In a prosthetic hand's outer finger and thumb joints, a pin joins a nylon tongue to a nylon fork and turns a position sensor; the workshop needs 180 a year. Along the pin from the joint's middle, the tongue ends at 4 mm and must hold the pin fast in a 3.94 mm bore, which in every joint covers at least -1.1 to 4 mm. In four joints a steel plate with a 4.03 mm hole turns on the pin from -4.1 to -2.6 mm. The fork turns on the pin, with a 4.03 mm bore from -4.3 to -5.7 mm and a 4.63 mm bore from 4.3 mm outward. The sensor takes a 4 mm D shaft, 3.5 mm across the flat, between -5.7 and -7.8 mm, where its circuit board begins. The pin goes in and comes out from the plus side, must stay inside 7.7 mm there, and has to be turned to the sensor's zero as it goes in. It carries up to 145 N across its axis, mostly 1.9 mm to the minus side of the middle.

A round part with two diameters and a knurl, 180 times a year, is bar work: turned from stainless 303, which cuts cleanly and needs no plating in a joint that runs dry.

The shank is 4 mm, tight in the tongue's 3.94 mm bore and free in the fork's 4.03. A 4.6 mm head, 3.2 mm long, stops against the tongue at 4 mm, so pressing it home sets its place. The head is also the journal in the fork's larger bore. On the sensor's side the fork is only 1.4 mm thick and lies nearer the load: it takes 145 × 7.65 / 10.75 = 103 N, and 103 / (4 × 1.4) = 18 MPa on the nylon.

A smooth shank wouldn't surely stay fast in the tongue. Nylon creeps, so a press fit's grip fades, while dry friction in the fork's two bores can turn the pin with 0.3 × (103 × 2 + 42 × 2.3) = 91 N mm; if it slips, the sensor's zero is lost. So the shank has a straight knurl from -0.8 to 3.4 mm, raised to 4.15 mm, which bites 0.1 mm a side into the tongue and still passes the fork's 4.63 mm bore. Its 26 ridges hold by their shape, with 91 / 2 / (26 × 4.2 × 0.1) = 4.2 MPa on the nylon.

The flat is 2 mm long, and the pin ends 0.4 mm short of the board. A slot in the head, 1 mm wide and 0.6 mm deep, lets the press tool hold the flat at the sensor's zero. An M2 thread in the same end, 3 mm deep, takes a screw that draws the pin out.

The model, in build123d:

```python
"""Joint pin. z runs from the end with the sensor's flat, which lies at -7.4 mm from the joint's middle."""

from build123d import *

LEAD_IN = 0.3
TONGUE = 8
PIN_D = 4
PIN_FROM = -7.4
PIN_HEAD_D = 4.6
PIN_HEAD = 3.2
PIN_KNURL, PIN_KNURL_D = (-0.8, 3.4), 4.15  # a straight knurl holds it in the tongue: from and to, from the joint's middle, and over its ridges
KNURL_GROOVES, KNURL_GROOVE = 26, 0.27  # 0.5 mm pitch; the side of the square that cuts each 90 degree groove
PIN_FLAT, PIN_FLAT_LENGTH = 3.5, 2  # the 4 mm D shaft of an 11 x 12 rotary position sensor
PULL_D = 2
PULL_DEPTH = 3
PIN_SLOT, PIN_SLOT_DEPTH = 1, 0.6  # by which the press holds the flat at the sensor's zero
BORE_LEAD_IN = 0.15


def block(xs, ys, zs):
    """A box between pairs of x, y and z."""
    low, high = Vector(min(xs), min(ys), min(zs)), Vector(max(xs), max(ys), max(zs))
    return Solid.make_box(*(high - low), Plane(low))


def cut(*tools):
    add(tools, mode=Mode.SUBTRACT)


def turned(*profile):
    """Half a section in (radius, z), for a revolve about z."""
    with BuildSketch(Plane.XZ) as section:
        Polygon(*profile, align=None)
    return section.sketch


def pull_thread(z, way):
    """The tapped hole in a pin's end at z, from its mouth to the axis."""
    r, core, floor = PULL_D / 2, 0.4 * PULL_D, z + way * PULL_DEPTH
    return [(r, z), (r, floor), (core, floor), (core, floor + way), (0, floor + 1.3 * way)]


def cut_sensor_flat():
    cut(block((PIN_FLAT - PIN_D / 2, PIN_D), (-PIN_D, PIN_D), (0, PIN_FLAT_LENGTH)))


shoulder = TONGUE / 2
head = PIN_HEAD

r, head_r, shank, c = PIN_D / 2, PIN_HEAD_D / 2, shoulder - PIN_FROM, LEAD_IN
crest, (knurl_from, knurl_to) = PIN_KNURL_D / 2, (z - PIN_FROM for z in PIN_KNURL)
with BuildPart() as pin:
    revolve(turned((0, 0), (r - c, 0), (r, c), (r, knurl_from), (crest, knurl_from), (crest, knurl_to), (r, knurl_to), (r, shank), (head_r, shank), (head_r, shank + head - BORE_LEAD_IN), (head_r - BORE_LEAD_IN, shank + head), *pull_thread(shank + head, -1)), Axis.Z)
    cut_sensor_flat()
    cut(block((-PIN_SLOT / 2, PIN_SLOT / 2), (-PIN_D, PIN_D), (shank + head - PIN_SLOT_DEPTH, shank + head)))
    with BuildSketch(Plane.XY.offset(knurl_from)):  # the knurl's grooves
        with PolarLocations(crest, KNURL_GROOVES):
            Rectangle(KNURL_GROOVE, KNURL_GROOVE, rotation=45)
    extrude(amount=knurl_to - knurl_from, mode=Mode.SUBTRACT)

result = pin.part
```
